Inside a telescopic leg a piston slides 150 mm and must not turn. Two straight rails, on opposite sides, prevent it. Design the rail; distances run from the lower face of the cover that carries it.

- Cover: 16 mm high, with a seat 10.1 mm wide whose floor lies 20.7 mm from the axis. It has a 3 mm cross hole at 4.5 mm for a spring pin.
- At 10 mm, an M4 set screw and its hex key pass through toward the axis.
- Far end: a guide at 215 mm, with a notch 10.1 mm wide and 12 mm deep.
- The piston's slots are 10.2 mm wide.
- Radial room: from 20.3 to 23.3 mm.
- The twist on the piston is 1.7 N m, shared by two rails. It may turn by 1° at most.
- The piston is lowered over the rails' tips.
- Dry, no repainting. Six a year.

The slots call for 10 mm of width, and 10 x 2 mm is a stock size of bright flat bar, so the rail is sawn to length and keeps its drawn faces as running faces. Stainless steel needs no coating that would wear off.

The force on each is 1.7 N m / (2 × 21.7 mm) = 39 N, across the bar's width, where it is stiff. Over the free 199 mm between cover and guide that gives 39 × 199 / 4 / 33.3 = 58 MPa and 0.2 mm of bend at mid-stroke. That is half a degree at the piston, and 0.9° with the play in slot and seats, if the bar is a full 10 mm wide. Bright flat bar is drawn to h11 and may be 0.09 mm narrower. That lets the piston move 0.09 mm further, or 0.24°, and makes 1.1°, which is over the limit. So the bar must be measured before its mates are cut: the piston's slots 0.2 mm wider than the bar, the cover's seat and the guide's notch 0.1 mm wider. That keeps the 0.9°.

At 226 mm long the bar enters the notch by 11 mm and leaves 1 mm free, so it is never squeezed endwise. Its tip has 1 mm chamfers to lead the piston on. A 3 mm hole takes the spring pin, and a 5 mm hole beside it lets the set screw and hex key through.

CAD program (build123d, mm):

```python
"""Key. Bright flat bar, pinned to the bearing cover; the larger hole lets a hex key through to the spindle."""

from types import SimpleNamespace as Sizes
from build123d import *

SMALL = 40
STROKE, REST = 150, 5  # REST: how far it stands from its inner stop
BUSH = Sizes(flange=7, rim=1, nose=43, length=100, bore=SMALL + 0.5, groove=44, groove_at=0.5, felt=3, squeeze=0.3, screw_at=-32)
PISTON = Sizes(d=46.4, skirt=15, skirt_bore=SMALL, floor=14, socket=20, socket_bore=SMALL + 0.4, rod_hole=8, corner=3.2, magnet_r=17, magnet_turn=60, pin_turn=135)
KEY = Sizes(width=10, thick=2, r=20.7, seat=10.1, slot=10.2, slot_floor=19, tip=11, lead_in=1, pin_at=4.5)
PIN = Sizes(d=3, length=10, wall=0.6, slot=0.36, sunk=0.5)
COVER = Sizes(height=16, spigot=0.9, sink=7.5)
BLOCK = Sizes(height=46, bore=18, seat=15, pilot=3, slot=5, slot_floor=12.5, screw_at=38, thread=8, drilled=10.2, port=5)
SPINDLE = Sizes(head=16, height=17, nose=11.5, nose_h=2, socket=12, seat=8.001, journal=24, flat_l=9, screw_at=11)
B608 = Sizes(bore=8, ring=12.5, d=22, wide=7)
PISTON_Z = -BUSH.length - (STROKE - REST) - PISTON.socket - PISTON.floor
COVER_Z = PISTON_Z - PISTON.skirt - REST - COVER.height
KEY_L = KEY.tip - BUSH.length - COVER_Z
BEARING_Z = COVER_Z - BLOCK.seat
SPINDLE_Z = BEARING_Z + 2 * B608.wide
HIGH = (Align.CENTER, Align.CENTER, Align.MAX)


def turn(angle):
    return Rot(0, 0, angle)


def radial(r, angle, z):
    """A place whose z points away from the axis."""
    return turn(angle) * Pos(r, 0, z) * Rot(0, 90, 0)


def sink(places, d, depth):
    """Holes that go in from each place."""
    with Locations(*places):
        Cylinder(d / 2, depth, align=HIGH, mode=Mode.SUBTRACT)


PORT_AT = SPINDLE_Z - COVER_Z + SPINDLE.screw_at
KEY_HOLES = [(radial(KEY.thick, 0, KEY.pin_at), PIN.d), (radial(KEY.thick, 0, PORT_AT), BLOCK.port)]

with BuildPart() as part:
    Box(KEY.thick, KEY.width, KEY_L, align=(Align.MIN, Align.CENTER, Align.MIN))
    chamfer(part.edges().filter_by(Axis.X).group_by(Axis.Z)[-1], KEY.lead_in)
    for place, d in KEY_HOLES:
        sink([place], d, KEY.thick)

result = part.part
```
